Two AA cells lying side by side, 14.6 mm apart, have to be joined in series at one end, at up to 1.1 A. Take the tray's flat face as height zero and the middle of the cells' length as the datum along them: the cell axes lie 7.65 mm off the face, the cells are 14.3 mm across, and their ends stand at 25.15 mm. Midway between the cells, at 21.8 mm, a 2.0 mm post stands on the face, to be melted over the piece into a head 3.4 mm across, and a ridge 0.3 mm high ends at 19.4 mm. Other live metal begins 14.4 mm to the side of the post, a wall stands at 28.9 mm, and the cover's floor is 14.9 mm off the face. Cells are pushed in from the open side by hand. Five are needed.

The piece must conduct and spring, so I choose phosphor bronze strip, 0.3 mm thick, cut by laser, bent and nickel plated. The base is 20.6 x 4.5 mm with a 2.1 mm hole for the post. Its straight edge lies 0.1 mm from the ridge, which stops it turning. At 0.3 mm it also slips under the cells, which clear the tray by only 0.5 mm.

A leg 6 mm wide rises at each cell over a 0.9 mm inside bend and runs straight past the cell's axis. The last 2.5 mm lean outward by 30 degrees to lead the cell in. The leg itself leans inward by 5 degrees, so it meets the cell at its knee, 10 mm up. If the base stays flat, it presses with about 0.9 N when pushed back 0.25 mm there, and with about 3.4 N when pushed back 0.9 mm. The latter puts some 380 MPa in the bend, so the strip must be spring hard. But the post's head holds the base only in its middle, 7.3 mm from the centre of each leg, so the base twists as well, which may halve these forces.

Upright legs would only just touch a cell 50.3 mm long. AA cells run from 49.2 to 50.5 mm, and the shortest would lie loose, with a gap of 0.55 mm at each end. So the bend of each leg is closed to 95 degrees, which sets the knee 0.8 mm inward: the shortest cell pushes it back 0.25 mm and the longest 0.9 mm. I ask the designer of the two end contacts, which touch the other ends of the outer cells, for the same bend: against an upright leg there, the shortest cell would still lie 0.3 mm loose. The contact force is to be tested, above all on a short cell.

CAD program (FreeCAD, mm):

```python
"""Bridge contact."""

import math
import FreeCAD as App
import Part
from FreeCAD import Vector

WIRE_HOLE = 1.3
CELL_L = 50.3
CELL_PITCH = 14.6
STRIP_T, STRIP_R, STRIP_W = 0.3, 0.9, 6  # cell contacts
STRIP_BASE, STRIP_LEG, STRIP_TIP, STRIP_FLARE = (19.5, 24), 9, 2.5, 30
STRIP_LEAN = 5  # degrees inward, so that the legs press on the shortest AA cell too
PEG_HOLE = 2.1
PEG_Y, PEG_OFF = 21.8, 5.2


def strip_holes(bridge):
    return [(0 if bridge else PEG_OFF, PEG_Y)]


def strip_legs(bridge):
    return (-CELL_PITCH / 2, CELL_PITCH / 2) if bridge else (0,)


def direction(degrees):
    """Unit vector in the YZ plane, at an angle from +y."""
    angle = math.radians(degrees)
    return Vector(0, math.cos(angle), math.sin(angle))


def leg_side(radius):
    """Edges and end points of one side of the bent strip, at a radius around the heel."""
    middle = STRIP_R + STRIP_T / 2
    heel = Vector(0, bend_y, STRIP_R + STRIP_T)
    toe = heel + direction(STRIP_LEAN) * (2 * middle) + direction(90 + STRIP_LEAN) * STRIP_LEG
    toe_radius = 2 * middle - radius

    root = Vector(0, STRIP_BASE[1] - 0.5, heel.z - radius)
    heel_arc = [heel + direction(a) * radius
                for a in (-90, (STRIP_LEAN - 90) / 2, STRIP_LEAN)]
    toe_arc = [toe - direction(a) * toe_radius
               for a in (STRIP_LEAN, (STRIP_LEAN - STRIP_FLARE) / 2, -STRIP_FLARE)]
    tip = toe_arc[2] + direction(90 - STRIP_FLARE) * STRIP_TIP
    edges = [
        Part.makeLine(root, heel_arc[0]),
        Part.Arc(*heel_arc).toShape(),
        Part.makeLine(heel_arc[2], toe_arc[0]),
        Part.Arc(*toe_arc).toShape(),
        Part.makeLine(toe_arc[2], tip),
    ]
    return edges, root, tip


bridge = True

width = CELL_PITCH + STRIP_W if bridge else 2 * PEG_OFF + 4.6
bend_y = CELL_L / 2 - STRIP_R

base = Part.makeBox(width, STRIP_BASE[1] - STRIP_BASE[0], STRIP_T,
                    Vector(-width / 2, STRIP_BASE[0], 0))
for x, y in strip_holes(bridge):
    base = base.cut(Part.makeCylinder(PEG_HOLE / 2, STRIP_T + 2, Vector(x, y, -1)))
if not bridge:  # the supply wire is soldered in this hole, from the cells' side
    base = base.cut(Part.makeCylinder(WIRE_HOLE / 2, STRIP_T + 2, Vector(-PEG_OFF, PEG_Y, -1)))

outer, outer_root, outer_tip = leg_side(STRIP_R + STRIP_T)
inner, inner_root, inner_tip = leg_side(STRIP_R)
outline = (outer + [Part.makeLine(outer_tip, inner_tip)]
           + inner[::-1] + [Part.makeLine(inner_root, outer_root)])
profile = Part.Face(Part.Wire(outline))
leg = profile.extrude(Vector(STRIP_W, 0, 0))
legs = [leg.translated(Vector(x - STRIP_W / 2, 0, 0)) for x in strip_legs(bridge)]

result = base.fuse(legs).removeSplitter()
Part.show(result)
```
